A drone's battery lies on this part, between two upright tray sides whose inner faces are 126 mm apart. The pack measures 195 × 76 × 64 mm, weighs 1.95 kg and lies lengthwise in the middle on a soft pad. Two 20 mm straps go round it, 45 mm either side of centre, and have to pass under it. Four M4 bolts come through the tray sides, 88 mm either side of centre and 9 mm below the surface that carries the pad; they also hold the payload's bars outside. The tray sides are 216 mm long. A hard landing multiplies the pack's weight by nine. The craft works outdoors in light rain, and the yearly number is 1,500.

Flat support with bolts entering from both sides makes this a shallow channel: a 126 × 216 mm floor with a 15 mm skirt bent down at each edge. The skirts lie against the tray sides and take the M4 bolts, 6 mm from their lower edge.

In a hard landing the pack presses with about 170 N on the middle 76 mm of a 126 mm span, or 3.7 N m. At the innermost row of slots 120 mm of the length is left, which at 1.5 mm thick gives 45 mm³ and 83 MPa. 5052-H32 yields at about 190 MPa, and it also bends well and stands rain.

Four slots of 3 × 23 mm stand at the pack's edges, so the straps go straight down and under. Another 28 slots, 4 mm wide, cover the rest of the floor.

For 1,500 a year, laser cutting and two bends need no special die.

CAD program (FreeCAD, mm):

```python
"""Tray floor."""

import FreeCAD as App
import Part
from FreeCAD import Vector

M4_CLEAR = 4.5
SIDE_T = 2.5
FLOOR_T = 1.5
TRAY_HALF = 65.5
TRAY_L = 216
TRAY_FLOOR_Z, TRAY_SKIRT, TRAY_BOLT_Y, TRAY_BOLT_Z = 339, 15, 88, 330
PACK_W = 76
STRAP_Y = 45
STRAP_W = 20


def corners(x, y):
    return [(x, y), (-x, y), (-x, -y), (x, -y)]


def bend_block(half, top, radius):
    """A block from the skirt's lower edge up to top, with its two long upper edges rounded."""
    block = Part.makeBox(2 * half, TRAY_L, TRAY_SKIRT + top, Vector(-half, -TRAY_L / 2, -TRAY_SKIRT))
    knees = [e for e in block.Edges if abs(e.CenterOfMass.z - top) < 1e-6 and abs(e.CenterOfMass.y) < 1e-6]
    return block.makeFillet(radius, knees)


def slot(x, y, length, width, rotation=0):
    r = width / 2
    h = length / 2 - r
    outline = Part.Wire([
        Part.LineSegment(Vector(-h, -r, 0), Vector(h, -r, 0)).toShape(),
        Part.Arc(Vector(h, -r, 0), Vector(h + r, 0, 0), Vector(h, r, 0)).toShape(),
        Part.LineSegment(Vector(h, r, 0), Vector(-h, r, 0)).toShape(),
        Part.Arc(Vector(-h, r, 0), Vector(-h - r, 0, 0), Vector(-h, -r, 0)).toShape(),
    ])
    cutter = Part.Face(outline).extrude(Vector(0, 0, 4 * FLOOR_T))
    cutter.Placement = App.Placement(Vector(x, y, -2 * FLOOR_T), App.Rotation(Vector(0, 0, 1), rotation))
    return cutter


def strap_slot(x, y):
    width, length = 3, STRAP_W + 3
    cutter = Part.makeBox(width, length, 4 * FLOOR_T, Vector(x - width / 2, y - length / 2, -2 * FLOOR_T))
    upright = [e for e in cutter.Edges if e.BoundBox.ZLength > 2 * FLOOR_T]
    return cutter.makeFillet(1, upright)


def floor_slots():
    slots = [strap_slot(x, y) for x, y in corners((PACK_W + 2) / 2, STRAP_Y)]
    for x in (10, 28, 45, 53):
        for px, py in corners(x, 78) + [(x, 0), (-x, 0)]:
            slots.append(slot(px, py, 32, 4, rotation=90))
    for x, y in corners(32, TRAY_L / 2 - 6):
        slots.append(slot(x, y, 44, 4))
    return slots


FLOOR_HALF = TRAY_HALF - SIDE_T

# a bent sheet; the inner radius is one thickness
floor = bend_block(FLOOR_HALF, 0, 2 * FLOOR_T).cut(bend_block(FLOOR_HALF - FLOOR_T, -FLOOR_T, FLOOR_T))
floor = floor.cut(floor_slots())
for y in (-TRAY_BOLT_Y, TRAY_BOLT_Y):
    start = Vector(-1.5 * TRAY_HALF, y, TRAY_BOLT_Z - TRAY_FLOOR_Z)
    floor = floor.cut(Part.makeCylinder(M4_CLEAR / 2, 3 * TRAY_HALF, start, Vector(1, 0, 0)))

result = floor
Part.show(result)
```
